- Job: give one foot of a cast robot base a true, bare-metal seat on a welded and coated steel pedestal.
- Four per robot, on a 260 mm square; 600 a year.
- Below: a 20 mm mild steel top plate, flat only as welding leaves it, with an M16 thread under each foot.
- Above: the foot's milled underside, flat over at least Ø60 round the bolt.
- Around: a 3 mm cover sheet lies on the top plate, with a Ø64 opening at each foot. The base must not touch this sheet.
- Load: an M16 bolt of class 10.9, tightened to about 120 kN. The peak torque of the robot's shoulder, 3,000 N m, adds or removes up to 8 kN, when it acts across the square's diagonal of 368 mm.
- All four seats must end up at one height.

Welding pulls the top plate out of flat, and facing the whole plate would waste time. Four small discs can be welded on and faced together in one cut, then masked while the pedestal is coated.

S235 welds to the plate without trouble, and a laser cuts disc and hole in one go. The disc is Ø54, which leaves 5 mm all round in the cover's opening for the weld. Its height is 4 mm after facing, so the base stands 1 mm clear of the 3 mm sheet. The program draws this faced height. A disc of 4 mm plate would have nothing left to face, so the laser cuts the outline from 6 mm plate, which leaves 2 mm for the cut.

The hole is Ø18, the clearance for M16; dowels elsewhere can locate the base. The remaining ring has π/4 × (54² − 18²) = 2,036 mm², so the bolt presses it with 120 kN / 2,036 = 59 MPa, a quarter of the steel's yield.

The part in build123d (millimetres):

```python
"""Mounting pad, as faced after welding; its blank is 6 thick."""

import math
from functools import cache
from typing import NamedTuple
from build123d import *

INCH = 25.4
CAMERA_THREAD = INCH / 4  # 1/4-20 UNC
METRIC = {3: (0.5, 3.4, 6.5, 5.5, 2.5), 4: (0.7, 4.5, 8, 7, 3), 5: (0.8, 5.5, 10, 8.5, 4), 6: (1, 6.6, 11, 10, 5), 8: (1.25, 9, 15, 13, 6),
          10: (1.5, 11, 18, 16, 8), 12: (1.75, 13.5, 20, 18, 10), 16: (2, 18, 26, 24, 14), 20: (2.5, 22, 33, 30, 17), CAMERA_THREAD: (INCH / 20, 6.8, 11, 9.5, 4.8)}
TAP_DRILL = {3: 2.5, 4: 3.3, 5: 4.2, 6: 5, 8: 6.8, 10: 8.5, 12: 10.2, 16: 14, CAMERA_THREAD: 5.1}
DRILL_POINT = 140


def sin(angle):
    return math.sin(math.radians(angle))


def tan(angle):
    return math.tan(math.radians(angle))


def corners(x, y, about=(0, 0)):
    return tuple((about[0] + i * x, about[1] + j * y) for i, j in ((1, 1), (-1, 1), (-1, -1), (1, -1)))


def facing(way, level, at=(0, 0, 0)):
    """The plane that looks along way ("+X" to "-Z") at that coordinate. Its x is the piece's X (Y, if it looks along X)."""
    axis = "XYZ".index(way[1])
    origin = [level if k == axis else v for k, v in enumerate(at)]
    return Plane(origin, (0, 1, 0) if axis == 0 else (1, 0, 0), [int(way[0] + "1") * (k == axis) for k in range(3)])


class Holes(NamedTuple):
    """Like holes that enter at a plane and run against its normal."""
    plane: Plane
    spots: tuple
    d: float
    depth: float
    kind: str = "through"  # through, tapped, tapped through, reamed or twist-drilled (these end in the drill's point), or seat (milled, with a flat floor)
    sink: tuple = ()  # counterbore: diameter, depth
    over: float = 0  # how far metal may stand above the plane
    lead: float = 0
    fine: float = 0  # the pitch of a fine thread

    @property
    def pitch(self):
        return self.fine or METRIC[self.d][0]

    def drilled(self):
        """Diameter and depth of the drill that goes first."""
        if self.kind.startswith("tapped"):
            return self.d - self.fine if self.fine else TAP_DRILL[self.d], self.depth + (self.kind == "tapped") * math.ceil(2.5 * self.pitch)
        return (self.d - 0.2, self.depth + 1) if self.kind == "reamed" else (self.d, self.depth)

    def cutters(self):
        r = self.d / 2
        if self.sink:
            side = [(self.sink[0] / 2, self.over), (self.sink[0] / 2, -self.sink[1]), (r, -self.sink[1])]
        elif self.lead:
            side = [(r + self.lead, self.over), (r + self.lead, 0), (r, -self.lead)][not self.over:]
        else:
            side = [(r, self.over)]
        floor = [(0, -self.depth)]
        if self.kind in ("tapped", "reamed"):
            d, depth = self.drilled()
            floor = [(d / 2, -self.depth), (d / 2, -depth), (0, -depth - d / 2 / tan(DRILL_POINT / 2))]
        elif self.kind == "twist-drilled":
            floor = [(0, -self.depth - r / tan(118 / 2))]
        tool = Solid.revolve(half_section((0, self.over), *side, (r, -self.depth), *floor), 360, Axis.Z)
        return [tool.moved(self.plane.location * Pos(*spot)) for spot in self.spots]

    def threads(self):
        ends = [[tuple(self.plane.from_local_coords((*spot, z))) for z in (0, -self.depth)] for spot in self.spots]
        return [{"male": False, "d": self.d, "pitch": self.pitch, "from": a, "to": b} for a, b in ends]


class Screws(NamedTuple):
    """A pattern of screws; grip is what lies between their heads and the tapped face."""
    size: int
    length: float
    grip: float
    spots: tuple
    standard: str = "ISO4762"
    washer: tuple = ()  # a captive one: diameter, thickness

    @property
    def name(self):
        if self.size == CAMERA_THREAD:
            return f"socket cap screw 1/4-20 UNC x {self.length / INCH:g} in"
        if self.washer:
            return f"socket cap screw M{self.size} x {self.length}, 10.9, with captive hardened washer {self.washer[0]} x {self.washer[1]}"
        return f"{self.standard} M{self.size}x{self.length}"

    @property
    def shank(self):
        return self.length - (self.washer[1] if self.washer else 0)

    def tapped(self, plane, through=0):
        return Holes(plane, self.spots, self.size, through or math.ceil(self.shank - self.grip) + max(math.ceil(1.5 * METRIC[self.size][0]), 2), "tapped through" if through else "tapped")

    def clear(self, plane, thickness=0, over=0):
        """Clearance holes from the plane on the heads' side, counterbored if the piece is thicker than the grip."""
        sunk = max(thickness - self.grip, 0)
        sink = (self.washer[0] + 2 if self.washer else METRIC[self.size][2], sunk) if sunk or over else ()
        return Holes(plane, self.spots, METRIC[self.size][1], self.grip + sunk, "through", sink, over)

    def on(self, face):
        """The screws in their places; face is the location of the tapped face."""
        screw = make_screw(self.standard, self.size, self.shank, self.washer)
        return [screw.moved(face * Pos(*spot, self.grip)) for spot in self.spots]


def cut(*features):
    for feature in features:
        add(feature.cutters(), mode=Mode.SUBTRACT, clean=False)


def outline(*points):
    """A flat face from its corners (x, y); a third value chamfers the corner, or rounds it if it is negative."""
    turns = []
    for before, point, after in zip((points[-1], *points), points, (*points[1:], points[0])):
        at, size = Vector(*point[:2]), point[2] if len(point) > 2 else 0
        a, b = ((Vector(*p[:2]) - at).normalized() for p in (before, after))
        half = a.get_angle(b) / 2
        back = size if size >= 0 else -size / tan(half)
        middle = at + (a + b).normalized() * (-size / sin(half) + size) if size < 0 else None
        turns.append((at + a * back, middle, at + b * back))
    edges = []
    for (start, middle, end), following in zip(turns, (*turns[1:], turns[0])):
        if (end - start).length > 1e-6:
            edges.append(Edge.make_line(start, end) if middle is None else Edge.make_three_point_arc(start, middle, end))
        if (following[0] - end).length > 1e-6:
            edges.append(Edge.make_line(end, following[0]))
    face = Face(Wire(edges))
    return face if face.normal_at().Z > 0 else -face


def half_section(*points):
    """The section of a round piece from its corners (radius, z), to be revolved about Z."""
    return Plane.XZ * outline(*points)


@cache
def make_screw(standard, size, length, washer=()):
    pitch, _, _, head, socket = METRIC[size]
    r, tip = size / 2, min(0.12 * size, 0.6)
    top = size
    if standard == "ISO7380":
        head, top, socket = {3: 5.7, 4: 7.6, 5: 9.5, 6: 10.5, 8: 14}[size], 0.55 * size, 0.62 * size
        crown = [(head / 2, 0), (head / 2, 0.15 * top), (0.45 * head, 0.4 * top), (0.33 * head, 0.8 * top), (0.2 * head, top)]
    elif standard in ("ISO4026", "ISO4017"):
        crown, top, socket = [], 0, size / 2 if standard == "ISO4026" else 1.6 * size
    else:
        crown = [(head / 2, 0), (head / 2, 0.9 * top), (head / 2 - 0.1 * top, top)]
    if washer:
        crown, top = [(washer[0] / 2, 0), (washer[0] / 2, washer[1]), *((x, z + washer[1]) for x, z in crown)], top + washer[1]
    with BuildPart() as screw:
        revolve(half_section((0, -length), (r, -length, tip), (r, 0), *crown, (0, top)))
        with BuildSketch(Plane.XY.offset(top)):
            RegularPolygon(socket / 2, 6, major_radius=False)
        if standard == "ISO4017":
            extrude(amount=0.7 * size)
        else:
            extrude(amount=-0.55 * top if top else -0.39 * length, mode=Mode.SUBTRACT)
    return screw.part


DECK_T = 3
MOUNT_PAD_D = 54
MOUNT_PAD_T = DECK_T + 1  # after facing; the laser cuts the outline from 6 mm plate
FOOT_BOLTS = 260
BASE_BOLTS = Screws(16, 45, 16, corners(FOOT_BOLTS / 2, FOOT_BOLTS / 2), washer=(30, 4))
MOUNT_PAD_HOLE = Holes(facing("+Z", MOUNT_PAD_T), ((0, 0),), METRIC[BASE_BOLTS.size][1], MOUNT_PAD_T)


@cache
def make_mounting_pad():
    with BuildPart() as pad:
        with BuildSketch():
            Circle(MOUNT_PAD_D / 2)
        extrude(amount=MOUNT_PAD_T)
        cut(MOUNT_PAD_HOLE)
    return pad.part


result = make_mounting_pad()
```
